A hand-held laboratory pipette is trimmed through a window in its round housing, Ø27.2 mm. A cover keeps that window shut in daily use.

- It lies in a recess 95.2 mm high and 15.7 mm wide, with corners of 2.6 mm radius and a curved floor of Ø25.3 mm. Heights count from the recess's middle.
- The window is 14 mm wide and reaches from 26.5 to 45.5 mm. A slot, 6.4 mm wide, reaches from −45.5 to −43.3 mm.
- The housing's inner wall measures Ø23.1 mm at the window's upper edge and Ø23.4 mm at the slot's lower edge. Moving parts need everything within 10 mm of the axis.
- The laboratory removes and refits the cover without tools. A notch at the middle of the recess's left edge admits a fingernail.
- Fingers rest on it, so it must feel flush.
- It is wiped with 70% ethanol and autoclaved at 121 °C.
- 20,000 are needed a year.

The cover has to come off with a fingernail and still close the window firmly. I mould it in PP, which stands the autoclave and ethanol and bends without cracking.

**Plate.** It measures 95 × 15.5 mm, which leaves 0.1 mm all round in the recess. It overlaps the 14 mm window by 0.75 mm a side, so pressing fingers are carried by the recess's floor. The wall is 1.05 mm thick. That puts the outer face 0.1 mm proud of the housing, and its edges are rounded by 0.3 mm.

**Hooks.** One at each end goes through window or slot and reaches 0.6 mm behind the housing's wall. The panel bows to let them in and out. Their inner sides are bevelled, to lead them past the edge. Each hook is curved to the radius of the wall that it lies on, so it bears over its whole width.

How the hooks last over repeated autoclaving is to be tested.

The part in build123d (millimetres):

```python
"""Panel. Its origin is on the housing's axis, at the recess's middle.

PANEL_Z, HOUSING_Z, HOUSING_TOP and the functions' z count from the end of the pipette's tip cone, 149.5 below that middle.
"""

from build123d import *

DRAFT = 0.009  # half a degree, on the housing's bore
HOUSING_R, HOUSING_Z, HOUSING_TOP = 13.6, 93, 206.5
MOUTH_R = 12.5
FOOT_BORE_R, RECESS_R = 11.8, 12.65
PANEL_W, PANEL_L, PANEL_Z, PANEL_CORNER = 15.5, 95, 149.5, 2.5
PAD = 0.85
HOOK_ARC = 24
HOOK_REACH = PANEL_L / 2 - 2


def outline(*corners, plane=Plane.XZ):
    """A closed sketch through corners (u, v) or, rounded, (u, v, radius)."""
    with BuildSketch(plane) as sketch:
        Polygon(*[corner[:2] for corner in corners], align=None)
        for u, v, radius in (corner for corner in corners if len(corner) == 3):
            fillet(sketch.vertices().sort_by_distance((u, v, 0))[0], radius)
    return sketch.sketch


def bore_r(z):
    """Radius of the housing's drafted bore."""
    return MOUTH_R - DRAFT * (HOUSING_TOP - z)


def pad_r(z):
    """Radius of the housing's inner wall at the window."""
    return bore_r(z) - PAD


def foot_r(z):
    """Radius of the housing's inner wall at the slot."""
    return FOOT_BORE_R - DRAFT * (z - HOUSING_Z)


def hook_walls():
    """For each end of the panel, the radius of the wall that its hook lies on."""
    return {1: pad_r(PANEL_Z + HOOK_REACH), -1: foot_r(PANEL_Z - HOOK_REACH)}


with BuildPart() as panel:
    with BuildSketch(Plane.XZ):
        RectangleRounded(PANEL_W, PANEL_L, PANEL_CORNER)
    extrude(amount=HOUSING_R + 1)
    Cylinder(HOUSING_R + 0.1, 2 * PANEL_L, rotation=(0, 0, 90), mode=Mode.INTERSECT)
    fillet(panel.faces().sort_by(Axis.Y)[0].edges(), 0.3)
    Cylinder(RECESS_R, 2 * PANEL_L, rotation=(0, 0, 90), mode=Mode.SUBTRACT)
    for end, wall in hook_walls().items():  # hooks; the panel bows to let them in
        hook = [(RECESS_R + 0.1, -1.15), (RECESS_R + 0.1, -0.15), (wall, -0.15), (wall, 0.6), (wall - 0.4, 0.6), (wall - 1.1, -0.2), (wall - 1.1, -1.15)]
        revolve(outline(*[(-r, end * (HOOK_REACH + z)) for r, z in hook], plane=Plane.YZ.rotated((0, 0, -HOOK_ARC / 2))), revolution_arc=HOOK_ARC)

result = panel.part
```
